Under each motor of a drone hangs a cast aluminium pod, open at the bottom. This part closes the opening and carries the motor's speed controller on its upper face.

Datum: the point where the motor's axis crosses the opening's plane, x along the longer way.
- The opening is nearly round, 84 mm along x, from −42.7 to 41.5, and 80 mm across. It slopes by 18° and is lowest at its −x end.
- Three lugs inside it have M3 threads at (36, 0) and (−19, ±31).
- The controller, 48 × 26 mm and 33 g, is bonded on, centred at (0, −10). The motor's plug and the supply's go into its +y side, and their leads have slack for 30 mm of travel downward.
- It gives off about 14 W at the heaviest hover, 5 % of its 280 W.

Rain gets into the pod from above and must run out. Workshop staff take the part off from below to change a controller. 900 a year.

The controller's 14 W must leave through this part, so plastic is out. A flat disc of 5052 spreads the heat to its whole underside, where the rotor's wash passes, and through the three lugs into the cast pod. Whether that is enough at the heaviest hover needs a temperature test.

It is 1 mm thick, laser-cut, tumbled and anodised. The outline measures 82 × 78 mm and is shifted 0.5 mm along x to sit centrally in the opening. That leaves a gap of about 1 mm all round, which drains the pod at its lowest edge without a separate hole.

Three 3.4 mm clearance holes match the lugs. With the controller bonded on, both come down together by 30 mm after three screws; then the two plugs are pulled, and they are free. The plate is otherwise plain, so the controller has a full flat bond.

The model, in FreeCAD:

```python
"""Heat plate. Leads the speed controller's heat to the rotor's wash and into the pod, which drains through the gap round it."""

import FreeCAD as App
import Part
from FreeCAD import Vector

M3_CLEAR = 3.4
HEAT_PLATE = (82, 78)
HEAT_PLATE_T = 1
HEAT_PLATE_X = -0.5
HEAT_HOLES = [(36, 0), (-19, 31), (-19, -31)]

length, width = HEAT_PLATE
r = width / 2
x_left = HEAT_PLATE_X - (length / 2 - r)
x_right = HEAT_PLATE_X + (length / 2 - r)

# Slot outline: two straight sides and two round ends
outline = Part.Wire([
    Part.LineSegment(Vector(x_left, -r, 0), Vector(x_right, -r, 0)).toShape(),
    Part.Arc(Vector(x_right, -r, 0), Vector(x_right + r, 0, 0), Vector(x_right, r, 0)).toShape(),
    Part.LineSegment(Vector(x_right, r, 0), Vector(x_left, r, 0)).toShape(),
    Part.Arc(Vector(x_left, r, 0), Vector(x_left - r, 0, 0), Vector(x_left, -r, 0)).toShape(),
])
plate = Part.Face(outline).extrude(Vector(0, 0, HEAT_PLATE_T))

for x, y in HEAT_HOLES:
    plate = plate.cut(Part.makeCylinder(M3_CLEAR / 2, HEAT_PLATE_T + 2, Vector(x, y, -1)))

result = plate
Part.show(result)
```
